Close the rear of a servo motor's brake housing, hold the rear bearing, and carry the encoder behind it. All distances run rearward from the housing's end face.

- Housing: 81 mm bore, 4.5 mm deep; end face about 88 mm square, 103 mm over its cut corners, which are hollow and leave an edge 3.2 mm wide for the seal; four M3 at 46 mm radius, at 45°, inside that edge.
- Brake screw heads, at 34.5 mm radius, reach to -2.25 mm.
- Bearing: 35 mm outside, 11 mm wide, from 1.5 mm. It must slide, pressed forward by a wave washer that fills 1.2 mm behind it.
- Encoder frame: 27 mm pilot, 2 mm long, seated at 16.5 mm and true to the bearing; three M3 at 24.8 mm radius, from the top, 120° apart.
- Encoder cover: 64 mm bore, seated at 8.5 mm; four M3 at 45 mm radius, at 57° clockwise from the top, seen from the front, and every 90°.

The bearing load is 94 N. Joints must be IP67. 12,000 a year.

One A380 die casting, turned on both sides, can hold the bearing and the encoder on one axis. The bearing's 35 mm bore ends at 13.7 mm, which leaves the washer its 1.2 mm. A 27 mm hole, cut in line with it, takes the encoder's pilot.

The plate is 8.5 mm thick, with an 8 mm rim of 64 mm for the cover. An 81 mm spigot, 3.5 mm long, centres the bracket. It is hollow, so the brake's screw heads fit inside.

The hub stands on three spokes, 6 mm wide, and three ribs of 2.5 mm. The spokes are wider because the encoder's screws go into them. The pockets between leave 4 mm of wall behind.

The bracket seats metal to metal round an O-ring in a milled groove, and the rim has a groove for the cover's. The four housing screws pass inside the first ring, so they need sealing washers. The cover's threads are blind.

The part in FreeCAD (millimetres):

```python
"""Rear bracket. z runs rearward from the housing's end face; x is up, and y to the right, seen from the front."""

import FreeCAD as App
import Part
from FreeCAD import Vector
from math import cos, radians, sin, sqrt, tan

STOCK = 0.5  # on cast faces that are machined
DRAFT = 1
CORE_DRAFT = 3
SLOPE = 0.2  # draft of a short wall that is turned afterwards, as a width
CAST_FILLET, POCKET_FILLET, CORNER_ROUND = 0.6, 0.8, 3
FIT = 0.04  # off the diameter of a spigot
LEAD = 0.4
POINT = 20  # degrees of a drill's lip
GLAND = (1.5, 2, 1.15)
CLEAR = {2.5: 2.9, 3: 3.4, 4: 4.5, 6: 6.6}
PITCH = {2.2: 0.8, 2.5: 0.45, 3: 0.5, 4: 0.7}
SQUARE = 90
FLANGE_T = 10
REAR_BEARING, REAR_BEARING_AT = (15, 35, 11, 21.4), 159  # 6202
WAVE_GAP = 1.2
FRAME_L = 89.5
HOUSING_L, HOUSING_D, SHOULDER_L = 58, 105, 8.5
BRACKET_T, BRACKET_SCREW_R, BRACKET_SEAL_IN = 8.5, 46, 1.8  # it seats metal to metal, round an O-ring this far inside its edge
BRACKET_SPIGOT_D, BRACKET_SPIGOT_BORE, BRACKET_SPIGOT_L = 81, 76.4, 3.5
BRACKET_HUB_D, BRACKET_HOLE, BRACKET_WALL, BRACKET_RIB = 43, 27, 4, 2.5
BRACKET_SPOKE, BRACKET_POCKET_CORNER = 6, 2
RIM_D, RIM_H, RIM_GROOVE = 64, 8, 1.6  # carries the encoder and its cover
COVER_SCREW_R = 45
COVER_SCREW_ANGLE = 57
BASE_SCREW_R = 24.8
HOUSING_AT = FLANGE_T + FRAME_L
BRACKET_AT = HOUSING_AT + HOUSING_L
WAVE_AT = REAR_BEARING_AT + REAR_BEARING[2]
BLIND = {2.5: (6.1, 6.8), 3: (6.2, 7), 4: (9.5, 11)}
RECEPTACLE_HOLE = (7.2, 8.2)


def polar(r, angle):
    return r * cos(radians(angle)), r * sin(radians(angle))


def circle_of(r, count, first=0):
    return [polar(r, first + k * 360 / count) for k in range(count)]


def lean(height, angle=DRAFT):
    return height * tan(radians(angle))


REAR_LESS = 2 * lean(HOUSING_L - SHOULDER_L)  # what the housing loses by its draft
BRACKET_HOLES = circle_of(BRACKET_SCREW_R, 4, 45)
COVER_HOLES = circle_of(COVER_SCREW_R, 4, COVER_SCREW_ANGLE)
BASE_HOLES = circle_of(BASE_SCREW_R, 3)


def spigot(d, tip, root, rim):
    """From the tip's chamfer along the spigot and out over its shoulder."""
    r, way = (d - FIT) / 2, 1 if root > tip else -1
    return [(r - LEAD, tip), (r, tip + way * LEAD), (r, root), (rim, root)]


def seat(d, mouth, floor, inner, lead=LEAD):
    """From the mouth's chamfer along the bore and in over its floor."""
    return [(d / 2 + lead, mouth), (d / 2, mouth + (lead if floor > mouth else -lead)), (d / 2, floor), (inner, floor)]


BRACKET_TOP = BRACKET_T + RIM_H
BRACKET_SPIGOT = spigot(BRACKET_SPIGOT_D, -BRACKET_SPIGOT_L, 0, HOUSING_D / 2 + 1)
BRACKET_SEAT = seat(REAR_BEARING[1], 0, WAVE_AT + WAVE_GAP - BRACKET_AT, BRACKET_HOLE / 2)
BRACKET_RIM = spigot(RIM_D, BRACKET_TOP, BRACKET_T, HOUSING_D / 2 + 1)
BRACKET_MOUTH = [(BRACKET_HOLE / 2 + LEAD, BRACKET_TOP), (BRACKET_HOLE / 2, BRACKET_TOP - LEAD)]


def turned(points):
    """The solid of revolution round z with this half section, as (radius, z)."""
    section = [Vector(r, 0, z) for r, z in points]
    face = Part.Face(Part.makePolygon(section + section[:1]))
    return face.revolve(Vector(0, 0, 0), Vector(0, 0, 1), 360)


def band(r0, r1, z0, z1):
    return [(r0, z0), (r1, z0), (r1, z1), (r0, z1)]


def gland(d, z, sizes=GLAND):
    """An O-ring's groove for the bore d: its root, the bore's radius, and its two flanks."""
    _, width, deep = sizes
    return d / 2 - deep, d / 2, z, z + width


def groove(d, z, sizes=GLAND):
    root, bore, *flanks = gland(d, z, sizes)
    return band(root, bore + 1, *flanks)


def drilled(d, depth, tapped=0, thread=0):
    """Half the section of a blind hole under z = 0, with its thread and the drill's point."""
    mouth = [(tapped / 2, 0), (tapped / 2, -thread), (d / 2, -thread)] if tapped else [(d / 2, 0)]
    return [(0, 0), *mouth, (d / 2, -depth), (0, -depth - lean(d / 2, POINT))]


def tapped_hole(d, depths=None):
    thread, depth = depths or BLIND[d]
    return turned(drilled(d - PITCH[d], depth, d, thread))


def round_corner(angle, side, off, r, corner, z, way=1):
    """Three points of the arc that rounds a corner, from a straight side to the circle r.

    The straight side runs along the ray at this angle, off it to the left (side 1) or right (-1).
    The arc lies inside the circle (way 1) or outside it (-1).
    """
    reach, across = r - way * corner, off + corner
    along = sqrt(reach ** 2 - across ** 2)
    centre = Vector(along, across, 0)
    on_line, on_circle = Vector(along, off, 0), centre * (r / reach)
    middle = centre + (on_line + on_circle - centre * 2).normalize() * corner
    c, s = polar(1, angle)
    return [Vector(p.x * c - side * p.y * s, p.x * s + side * p.y * c, z) for p in (on_line, middle, on_circle)]


def pocket_outline(radii, angles, ribs, z, corner):
    (r0, r1), (a0, a1), (rib0, rib1) = radii, angles, ribs
    first_in = round_corner(a0, 1, rib0 / 2, r0, corner, z, -1)
    first_out = round_corner(a0, 1, rib0 / 2, r1, corner, z)
    last_out = round_corner(a1, -1, rib1 / 2, r1, corner, z)
    last_in = round_corner(a1, -1, rib1 / 2, r0, corner, z, -1)
    middle = (a0 + a1) / 2
    curves = [
        Part.Arc(*first_in[::-1]),
        Part.LineSegment(first_in[0], first_out[0]),
        Part.Arc(*first_out),
        Part.Arc(first_out[2], Vector(*polar(r1, middle), z), last_out[2]),
        Part.Arc(*last_out[::-1]),
        Part.LineSegment(last_out[0], last_in[0]),
        Part.Arc(*last_in),
        Part.Arc(last_in[2], Vector(*polar(r0, middle), z), first_in[2]),
    ]
    return Part.Wire([curve.toShape() for curve in curves])


def cored_pocket(radii, angles, ribs, z, depth, corner, taper=CORE_DRAFT):
    """A drafted pocket between two radii and two ribs, from its mouth at z."""
    less = lean(depth, taper)
    mouth = pocket_outline(radii, angles, ribs, z, corner)
    floor = pocket_outline((radii[0] + less, radii[1] - less), angles, [rib + 2 * less for rib in ribs], z + depth, corner - less)
    pocket = Part.makeLoft([mouth, floor], True, True)
    return pocket.makeFillet(POCKET_FILLET, [e for e in pocket.Edges if abs(e.CenterOfMass.z - z - depth) < 0.01])


def octagon(square, d, z, corner=CORNER_ROUND):
    """A square cut off by the circle d, with rounded corners."""
    curves = []
    for angle in (0, 90, 180, 270):
        low = round_corner(angle - 90, -1, -square / 2, d / 2, corner, z)
        high = round_corner(angle + 90, 1, -square / 2, d / 2, corner, z)
        following = round_corner(angle, -1, -square / 2, d / 2, corner, z)
        curves += [
            Part.Arc(*low[::-1]),
            Part.LineSegment(low[0], high[0]),
            Part.Arc(*high),
            Part.Arc(high[2], Vector(*polar(d / 2, angle + 45), z), following[2]),
        ]
    return Part.Wire([curve.toShape() for curve in curves])


def face_groove(square, d):
    """An O-ring's groove over z = 0, along the edge of that octagon."""
    _, width, deep = GLAND
    outer, inner = (Part.Face(octagon(square + w, d + w, 0, CORNER_ROUND + w / 2)).extrude(Vector(0, 0, deep)) for w in (width, -width))
    return outer.cut(inner)


def rings_at(part, *corners):
    """The circular edges at these (radius, z)."""
    return [e for e in part.Edges if isinstance(e.Curve, Part.Circle)
            and any(abs(e.Curve.Radius - r) + abs(e.Curve.Center.z - z) < 0.01 for r, z in corners)]


def rear_bracket_casting():
    front, back, top = -BRACKET_SPIGOT_L - STOCK, BRACKET_T + STOCK, BRACKET_TOP + STOCK
    spigot_r, inside, hub, rim = BRACKET_SPIGOT_D / 2 + STOCK, BRACKET_SPIGOT_BORE / 2, BRACKET_HUB_D / 2, RIM_D / 2 + STOCK
    bore, hole = (d / 2 - STOCK for d in (REAR_BEARING[1], BRACKET_HOLE))
    ledge, dish = BRACKET_SEAT[-1][1] - STOCK, BRACKET_T - BRACKET_WALL
    square, d, less = SQUARE - REAR_LESS, HOUSING_D - REAR_LESS, lean(back + STOCK, 2 * DRAFT)
    casting = Part.makeLoft([octagon(square, d, -STOCK), octagon(square - 2 * less, d - 2 * less, back, CORNER_ROUND - less)], True, True)
    casting = casting.fuse(turned([(0, front), (spigot_r - SLOPE, front), (spigot_r + SLOPE, -STOCK), (rim + SLOPE, back),
                                   (rim - SLOPE, top), (0, top)])).removeSplitter()
    # a dish round the bearing's hub
    casting = casting.cut(turned([(0, front), (inside, front), (inside - 3 * SLOPE, dish), (hub - SLOPE, dish), (hub - 3 * SLOPE, 0),
                                  (bore + SLOPE, 0), (bore - 2 * SLOPE, ledge), (hole, ledge), (hole + SLOPE, top), (0, top)])).removeSplitter()
    casting = casting.makeFillet(CAST_FILLET, rings_at(casting, (spigot_r + SLOPE, -STOCK), (rim + SLOPE, back), (bore - 2 * SLOPE, ledge),
                                                       (inside - 3 * SLOPE, dish), (hub - SLOPE, dish)))
    # pockets between three ribs and three spokes, which take the encoder's screws
    for angles, ribs in (((0, 60), (BRACKET_SPOKE, BRACKET_RIB)), ((60, 120), (BRACKET_RIB, BRACKET_SPOKE))):
        pocket = cored_pocket((hub + STOCK, rim - BRACKET_WALL), angles, ribs, dish, RIM_H, BRACKET_POCKET_CORNER)
        for turn in (0, 120, 240):
            casting = casting.cut(pocket.rotated(Vector(0, 0, 0), Vector(0, 0, 1), turn))
    return casting


def bracket_track():
    return [size - REAR_LESS - 2 * BRACKET_SEAL_IN for size in (SQUARE, HOUSING_D)]


bracket = rear_bracket_casting()
bracket = bracket.common(turned([*BRACKET_SPIGOT, *BRACKET_RIM[::-1], *BRACKET_MOUTH, *BRACKET_SEAT[::-1],
                                 (BRACKET_SEAT[0][0], -BRACKET_SPIGOT_L)]))
bracket = bracket.cut(turned(groove(RIM_D, BRACKET_T + RIM_GROOVE)))
bracket = bracket.cut(face_groove(*bracket_track()))
for x, y in BRACKET_HOLES:
    bracket = bracket.cut(Part.makeCylinder(CLEAR[3] / 2, BRACKET_T + 2, Vector(x, y, -1)))
for x, y in COVER_HOLES:
    bracket = bracket.cut(tapped_hole(3).translated(Vector(x, y, BRACKET_T)))
for x, y in BASE_HOLES:
    bracket = bracket.cut(tapped_hole(3, RECEPTACLE_HOLE).translated(Vector(x, y, BRACKET_TOP)))

result = bracket.removeSplitter()
Part.show(result)
```
